The hose swivel of a pool cleaner runs on twelve acetal balls of 3.969 mm, on a 41.9 mm circle. They need a cage that keeps them evenly spaced and lets the bench handle them as one unit. It is made of two rings, one on each side of the balls' middle plane, so we need 120,000 rings a year.

Measured from that plane and the swivel's axis: the two races are 3.07 mm apart, face to face, with the balls running in grooves. A 35.4 mm tube turns inside the cage, and the nut's 48.7 mm bore surrounds it. Suction puts 40 N on the bearing, 3.3 N a ball, but none of it should reach the cage. It turns slowly, up to about 10 rpm, in pool water with fine sand and no grease.

Two halves that are the same piece need only one mould, so each ring has six pegs and six holes in turn, midway between the balls. Turned over, it fits itself. Acetal runs wet without grease and is injection moulded.

Each ring is 1.2 mm thick. The pair measures 2.4 mm and clears the races by 0.33 mm on each side. The ball seats are part-spheres with 0.1 mm of play. At the ring's outer face they narrow to 3.4 mm, so a 3.97 mm ball cannot fall out.

The ring runs from 36 to 47.8 mm in diameter, clear of tube and nut. The pegs are 2.1 mm thick for their first 0.6 mm and enter 1.8 mm holes behind a thinner pilot. Ultrasonic welding melts that excess and joins the halves with no added piece.

The part in build123d (millimetres):

```python
"""Cage ring. Half of the cage, with its middle face at z = 0; the other half is the same ring turned over."""

import math
from build123d import *

class Curve(tuple):
    """Points that a smooth closed outline runs through."""


BALLS, BALL_D, BALL_CIRCLE_R = 12, 3.969, 20.95
BEARING_R, CAGE_THICK, CAGE_PEG_D = (18, 23.9), 1.2, 1.8
CAGE_SHEAR, CAGE_PILOT = (0.3, 0.6), 0.4                    # each peg's shear joint: over its hole, deep; the pilot beyond it


def outline(corners, grow=0.0):
    """A closed outline through corners (x, y) or (x, y, radius), grown outward by grow."""
    points = [Vector(*c[:2]) for c in corners]
    hand = math.copysign(1, sum(a.cross(b).Z for a, b in zip(points, points[1:] + points[:1])))
    if isinstance(corners, Curve):
        curve, steps = Edge.make_spline(points, periodic=True), 3 * len(points)
        spots = [curve @ (k / steps) + (curve % (k / steps)).cross(Vector(0, 0, hand * grow)) for k in range(steps)]
        return Face(Wire([Edge.make_spline(spots, periodic=True, parameters=list(range(steps + 1)))]))
    turns = []
    for k, corner in enumerate(corners):
        come, go = (points[k] - points[k - 1]).normalized(), (points[(k + 1) % len(points)] - points[k]).normalized()
        angle = math.atan2(come.cross(go).Z, come.dot(go))
        out = (come + go).normalized().cross(Vector(0, 0, hand))
        side = math.copysign(1, angle * hand)
        radius = max(corner[2] + side * grow, 0.2) if len(corner) > 2 else 0
        tip, reach = points[k] + out * (grow / math.cos(angle / 2)), radius * abs(math.tan(angle / 2))
        turns.append((tip - come * reach, tip - out * (side * radius * (1 / math.cos(angle / 2) - 1)), tip + go * reach, radius))
    edges = []
    for (start, crown, end, radius), following in zip(turns, turns[1:] + turns[:1]):
        if radius:
            edges.append(Edge.make_three_point_arc(start, crown, end))
        edges.append(Edge.make_line(end, following[0]))
    return Face(Wire(edges))


def profile(corners):
    """A half section (radius, height) to revolve about z."""
    return Plane.XZ * outline(corners)


pitch, (over, deep) = 360 / BALLS, CAGE_SHEAR
with BuildPart() as ring:
    revolve(profile(((BEARING_R[0], -CAGE_THICK), (BEARING_R[1], -CAGE_THICK), (BEARING_R[1], 0), (BEARING_R[0], 0))), Axis.Z)
    with PolarLocations(BALL_CIRCLE_R, BALLS):
        Sphere(BALL_D / 2 + 0.1, mode=Mode.SUBTRACT)
    # The pegs are drawn as moulded, and melt into the other half's holes
    with PolarLocations(BALL_CIRCLE_R, BALLS // 2, start_angle=pitch / 2):
        Cylinder((CAGE_PEG_D + over) / 2, deep, align=(Align.CENTER, Align.CENTER, Align.MIN))
        Cylinder(CAGE_PEG_D / 2 - 0.05, deep + CAGE_PILOT, align=(Align.CENTER, Align.CENTER, Align.MIN))
    with PolarLocations(BALL_CIRCLE_R, BALLS // 2, start_angle=-pitch / 2):
        Cylinder(CAGE_PEG_D / 2, 4 * CAGE_THICK, mode=Mode.SUBTRACT)

result = ring.part
```
